Two matched angular-contact bearings carry a turntable's spindle, and this ring keeps their outer rings apart.

Requirements:
- Distance between the facing sides of the outer rings: 66 mm. Those faces run from 51 to 61 mm diameter.
- It slides into a steel bore that is 61.99 mm at its tightest.
- A second steel spacer, 36 mm outside, turns inside it with the spindle.
- A threaded ring clamps the stack with about 8 kN.
- The bearings' preload is ground in. The two spacers must be equal in length within 0.002 mm, and must still match when clamped. The inner one shortens by about 0.005 mm.
- It stays in place for life, in a closed space. 60 a year.

Length is what matters here, both free and under clamp. The ring is turned from C45, and its ends are ground side by side with those of the inner spacer, so both come out at one length.

The wall follows from the shortening. Outside 61.85 mm and bore 56 mm give 541 mm² of section. Under 8 kN the ring shortens by 8,000 x 66/(541 x 210,000) = 0.0046 mm, close to its partner's 0.005 mm, so the preload stays as ground.

The outside is 0.14 mm under the tightest bore, so the ring slides in and leaves the centring to the bearings. Its end faces press on the outer rings and stay clear of the inner ones. The bore clears the turning spacer by 10 mm all round. Small 0.3 mm chamfers keep burrs off the ground faces.

The part in CadQuery (millimetres):

```python
"""Outer spacer."""

import cadquery as cq

LEAD = 0.5  # lead-in chamfer
BEARING_D = 62
SPACER_L = 66


def tube(d, bore, length, lead=LEAD):
    """A plain ring standing on z = 0, with a lead-in chamfer on every rim."""
    return (
        cq.Workplane("XY")
        .circle(d / 2)
        .circle(bore / 2)
        .extrude(length)
        .faces("<Z or >Z")
        .edges()
        .chamfer(lead)
    )


result = tube(BEARING_D - 0.15, 56, SPACER_L, 0.3)
```
